The underframe of a 1,800 kg tablet press carries its cast bed and holds the drive beneath; we build 40 a year. Measured from turret axis and floor, the bed rests at height 530 on M16 screws at (±305, ±498) and (±358, ±415) and 12 mm dowels at (305, 450) and (-305, -450), its side girders hang between the legs to height 330 and reach y = ±386, and M20 levelling feet stand at (±310, ±385) with nuts at height 48. At height 110 it takes a 330 mm wide motor plate (M12 at (17±140, -367±95)) whose front edge slides to y = -545, a fan of 146 mm bore at (15, 10), an oil pump (M8 at (290±50, 10±85)) and a power pack (M8 at (-248±90, 70±135)), at height 130 a switch box (M8 at (±150, 410±70)), and all must stay within reach from four sides. Height 110 also takes the belt's tension block (M8 at (17±24, -179)) and an earth screw (M8 at (-345, 290)), and the mains cable comes up through the floor at (-225, 487.5). The cabinet's corner covers are screwed on at height 85 (M5 at (±345, ±534) and (±394, ±485)). Its panels are held at height 125, by pins in 14 mm holes at x = ±220 in front and y = ±320 at the sides, and by M6 screws at x = ±315 at the rear.

The load is light: 1,800 kg on four feet is 4.4 kN each, or about 1 MPa in a leg of 4,200 mm2. Room and access decide the shape, and grey iron GJL-300 is strong enough. It is cast in sand from a foam pattern, as 40 a year don't pay for a permanent mould.

- **Legs:** four angles with 18 mm walls leave openings 560 mm wide at the ends and 780 mm at the sides. The side openings clear the bed's girders by only 4 mm at each end, which two rough castings of this length can use up, so both are measured before the bed goes on, and the legs' edges are ground back where it is tight. Their tops are 30 mm thick to hold the M16 threads.
- **Floor:** 58 mm deep, a 16 mm skin on 16 mm ribs. The rooms between the ribs are open below, so the sand comes out easily. Bosses of 80 mm take the feet.
- **Pads:** those at height 110 stand 4 mm above the cast floor, which can then stay unmachined.
- **Front rim:** cut away over 380 mm, because the motor plate slides out there.

The casting is stress-relieved before machining. The dowel holes are reamed together with the bed's.

CAD program (FreeCAD, mm):

```python
"""Base. Its underside, 48 above the floor, is z = 0; the turret axis is z."""

import FreeCAD as App
import Part
from FreeCAD import Vector
from math import cos, radians, sin


def polar(r, angle, about=(0, 0)):
    return about[0] + r * cos(radians(angle)), about[1] + r * sin(radians(angle))


def circle_of(d, count, start=0, about=(0, 0)):
    return [polar(d / 2, start + 360 * k / count, about) for k in range(count)]


def corners(x, y, about=(0, 0)):
    return [(about[0] + i * x, about[1] + j * y) for i, j in ((1, 1), (-1, 1), (-1, -1), (1, -1))]


def pair(x, y):
    return [(-x, y), (x, y)]


WIDTH = 820
DEPTH = 1100
HALF_X, HALF_Y = WIDTH / 2, DEPTH / 2
POST = 56
REBATE = 14
REBATE_WIDTH = 18
SKIN = 1.5
TRAY = 2
END_HALF, SIDE_HALF = HALF_X - POST, HALF_Y - POST  # half the cabinet's openings, between its corner posts
BOSS_H = REBATE - SKIN
PANEL_FOOT_Z = 125
FRONT_PINS = pair(220, PANEL_FOOT_Z)
SIDE_PINS = pair(320, PANEL_FOOT_Z)
REAR_SCREWS = pair(315, PANEL_FOOT_Z)  # the switchgear's cover needs a tool
PAD_X, PAD_Y = HALF_X - REBATE - TRAY, HALF_Y - REBATE - TRAY
FRAME_X, FRAME_Y, RIB = 390, 530, 16
BASE_Z = 48
SOLE_Z = 110
RIM_Z = 140
BED_Z = 530
FEET = corners(310, 385)
BED_SCREWS, BED_DOWELS = corners(305, 498) + corners(358, 415), corners(305, 450)[::2]
PAD = 4
PANEL_BUSH_D = 14
MAINS_WAY_D = 30
EARTH_STUD = (-345, 290)
COVER_SCREW_X, COVER_SCREW_Y = END_HALF - REBATE_WIDTH / 2, SIDE_HALF - REBATE_WIDTH / 2
COVER_SCREW_Z = 85
MOTOR_X = 195
MOTOR_Y = -372
MOTOR_MIDDLE = -178
PLATE_AT, PLATE_SCREWS, PLATE_HALF = (MOTOR_X + MOTOR_MIDDLE, MOTOR_Y), corners(140, 95, (0, 5)), 145
BELT_SLACK = 38
TENSION_BLOCK = (70, 20, 20)
TENSION_AT = (PLATE_AT[0], MOTOR_Y + PLATE_HALF + BELT_SLACK + 10)
TENSION_SCREWS = pair(24, 0)
SPANNER_WELL, SPANNER_WELL_DEPTH = (50, 85), 12  # under the tension screw's head and lock nut
SPANNER_WELL_AT = (TENSION_AT[0], TENSION_AT[1] + (TENSION_BLOCK[1] + SPANNER_WELL[1]) / 2)
BOX_Y = 303
BOX_HALF = (270, 198)
BOX_FLOOR = 130
BOX_SCREWS = corners(150, 70, (0, 410))
MOUNTING_PLATE = 5
PLATE_FACE = TRAY + BOSS_H + MOUNTING_PLATE
ISOLATOR_AT = (225, 90)
MAINS_ENTRY_Z = 165
FAN_AT = (15, 10)
FAN_D = 172
FAN_BORE = 146
FAN_TURN = 45
FAN_SCREWS = circle_of(162, 4, 45 + FAN_TURN, FAN_AT)
UNITS = {"Oil pump": ((290, 10), corners(50, 85)), "Overload pack": ((-248, 70), corners(90, 135))}  # place on the sole, screws
MAINS_ENTRY = (-ISOLATOR_AT[0], BOX_Y + PLATE_FACE + MAINS_ENTRY_Z)
RIM_X = FRAME_X - 9
LEG_X = FRAME_X - 18
LEG_Y = 402
TIE_HOLE = (6.6, 18)
TIES_Y = range(240, -200, -135)
PITCH = {4: 0.7, 5: 0.8, 8: 1.25, 12: 1.75}
CORE = {4: 3.3, 5: 4.2, 8: 6.8, 12: 10.2}
TIGHT = 0.02
CENTRE = [(0, 0)]


def on_axis(u, v, w, axis):
    """The vector with w along an axis and u, v across it."""
    return {"X": Vector(w, u, v), "Y": Vector(u, w, v), "Z": Vector(u, v, w)}[axis]


def discs(d, start, end, at=CENTRE, axis="Z"):
    return [Part.makeCylinder(d / 2, abs(end - start), on_axis(u, v, min(start, end), axis), on_axis(0, 0, 1, axis))
            for u, v in at]


def pads(width, length, start, end, at=CENTRE, r=0, axis="Z"):
    size = on_axis(width, length, abs(end - start), axis)
    direction = on_axis(0, 0, 1, axis)
    blocks = []
    for u, v in at:
        block = Part.makeBox(size.x, size.y, size.z, on_axis(u - width / 2, v - length / 2, min(start, end), axis))
        if r:
            block = block.makeFillet(r, [e for e in block.Edges
                                         if abs(e.tangentAt(e.FirstParameter).dot(direction)) > 0.5])
        blocks.append(block)
    return blocks


def tapped(part, d, face, depth, at=CENTRE, axis="Z"):
    """Blind threads from a face, with the core hole two pitches deeper; depth has the sign of its direction."""
    part = part.cut(discs(d, face, face + depth, at, axis))
    return part.cut(discs(CORE[d], face, face + depth * (1 + 2 * PITCH[d] / abs(depth)), at, axis))


def corner_pads(z, half):
    """Pads for the corner covers."""
    return (pads(14, 10, z - half, z + half, corners(COVER_SCREW_X, PAD_Y - 5))
            + pads(10, 14, z - half, z + half, corners(PAD_X - 5, COVER_SCREW_Y)))


def corner_threads(part, z):
    for side in (-1, 1):
        part = tapped(part, 5, side * PAD_Y, -side * 10, pair(COVER_SCREW_X, z), "Y")
        part = tapped(part, 5, side * PAD_X, -side * 10, pair(COVER_SCREW_Y, z), "X")
    return part


def cored(xs, ys, start, end, bosses):
    """Rooms between ribs on the lines xs and ys; bosses (diameter, places) stay solid."""
    solid = [disc for d, places in bosses for disc in discs(d, start - 1, end + 1, places)]
    rooms = []
    for x0, x1 in zip(xs, xs[1:]):
        for y0, y1 in zip(ys, ys[1:]):
            room = pads(x1 - x0 - RIB, y1 - y0 - RIB, start, end, [((x0 + x1) / 2, (y0 + y1) / 2)], 15)[0]
            rooms += room.cut(solid).removeSplitter().Solids
    return [room for room in rooms if room.Volume > 5000 * (end - start)]


def around(at, pattern):
    return [(at[0] + x, at[1] + y) for x, y in pattern]


WALL_X, WALL_Y = FRAME_X - RIB / 2, FRAME_Y - RIB / 2
SOLE_H, BASE_H, BOX_BOSS_H = SOLE_Z - BASE_Z, BED_Z - BASE_Z, BOX_FLOOR - BASE_Z
RIM_H, FLOOR_H = RIM_Z - BASE_Z, SOLE_H - PAD
UNIT_SCREWS = [p for at, pattern in UNITS.values() for p in around(at, pattern)]
SIDE_SEATS, REAR_SEATS, FRONT_SEATS = ([(u, z - BASE_Z) for u, z in places] for places in (SIDE_PINS, REAR_SCREWS, FRONT_PINS))


def base_casting():
    rim, floor = RIM_H, FLOOR_H
    base = pads(2 * FRAME_X, 2 * FRAME_Y, 0, BASE_H, r=12)[0]
    base = base.cut(pads(2 * FRAME_X - 36, 2 * FRAME_Y - 36, floor, BASE_H, r=20))
    base = base.makeFillet(6, [e for e in base.Edges if abs(e.CenterOfMass.z - floor) < 1])
    base = base.fuse(pads(105, 135, BASE_H - 30, BASE_H, corners(FRAME_X - 57.5, FRAME_Y - 72.5), r=15)).removeSplitter()
    base = base.cut(pads(560, 600, -FRAME_Y, FRAME_Y, [(0, rim + 300)], 8, "Y"))  # the openings leave four angle legs
    base = base.cut(pads(780, 600, -FRAME_X, FRAME_X, [(0, rim + 300)], 30, "X"))
    base = base.cut(pads(380, 60, floor, rim, [(PLATE_AT[0], -FRAME_Y)])).removeSplitter()
    base = base.cut(cored(
        (-WALL_X, -125, 155, WALL_X), (-WALL_Y, -200, 100, 360, WALL_Y), -20, SOLE_H - 20,
        [(80, FEET + around(SPANNER_WELL_AT, [(0, -20), (0, 20)])), (2 * MAINS_WAY_D, [MAINS_ENTRY]),
         (40, around(PLATE_AT, PLATE_SCREWS) + around(TENSION_AT, TENSION_SCREWS + CENTRE) + UNIT_SCREWS + [EARTH_STUD])]))
    base = base.fuse(pads(50, 2 * PLATE_HALF - 16, floor, SOLE_H, around(PLATE_AT, pair(PLATE_SCREWS[0][0], 0)), r=8))
    base = base.fuse(pads(TENSION_BLOCK[0] + 10, TENSION_BLOCK[1] + 10, floor, SOLE_H, [TENSION_AT], r=8)).removeSplitter()
    base = base.cut(pads(*SPANNER_WELL, floor - SPANNER_WELL_DEPTH, SOLE_H, [SPANNER_WELL_AT], 5))
    base = base.fuse(discs(30, floor, SOLE_H, UNIT_SCREWS + [EARTH_STUD]))
    base = base.fuse(discs(36, floor, BOX_BOSS_H, BOX_SCREWS)).removeSplitter()
    base = base.cut(discs(MAINS_WAY_D, 0, SOLE_H, [MAINS_ENTRY]))
    base = base.cut(pads(2 * BOX_HALF[0] + 10, 60, BOX_BOSS_H - PAD, rim, [(0, FRAME_Y)]))  # the power box reaches over the rim
    base = base.fuse(discs(FAN_D + 6, floor, SOLE_H, [FAN_AT])).removeSplitter()
    base = base.cut(discs(FAN_BORE, 0, SOLE_H, [FAN_AT]))
    base = base.fuse(corner_pads(COVER_SCREW_Z - BASE_Z, 20))
    base = base.fuse(discs(24, FRAME_Y, HALF_Y - REBATE, REAR_SEATS, "Y"))
    return base.removeSplitter()


def mount_holes():
    """Holes for the tie mounts."""
    d, depth = TIE_HOLE
    return (discs(d, RIM_H, RIM_H - depth, [(x, y) for x in (-RIM_X, RIM_X) for y in TIES_Y])
            + discs(d, FLOOR_H, FLOOR_H - depth, [polar(r, FAN_TURN, FAN_AT) for r in (350, 230)])
            + discs(d, -LEG_X, -LEG_X - depth, [(-LEG_Y, 300 - BASE_Z)], "X")
            + discs(d, LEG_X, LEG_X + depth, pair(LEG_Y, 320 - BASE_Z), "X"))


base = base_casting()
base = corner_threads(base, COVER_SCREW_Z - BASE_Z)
for side in (-1, 1):
    base = base.cut(discs(PANEL_BUSH_D, side * (FRAME_X - 20), side * FRAME_X, SIDE_SEATS, "X"))
base = base.cut(discs(PANEL_BUSH_D, 20 - FRAME_Y, -FRAME_Y, FRONT_SEATS, "Y"))
base = base.cut(discs(6, FRAME_Y - 20, HALF_Y, REAR_SEATS, "Y"))
base = base.cut(discs(20, 0, SOLE_H, FEET))
base = base.cut(discs(16, BASE_H - 30, BASE_H, BED_SCREWS))
base = base.cut(discs(12 + TIGHT, BASE_H - 30, BASE_H, BED_DOWELS))
base = tapped(base, 12, SOLE_H, -24, around(PLATE_AT, PLATE_SCREWS))
base = tapped(base, 8, SOLE_H, -22, UNIT_SCREWS + around(TENSION_AT, TENSION_SCREWS) + [EARTH_STUD])
base = tapped(base, 8, BOX_BOSS_H, -18, BOX_SCREWS)
base = tapped(base, 4, SOLE_H, -10, FAN_SCREWS)
base = base.cut(mount_holes())

result = base.removeSplitter()
Part.show(result)
```
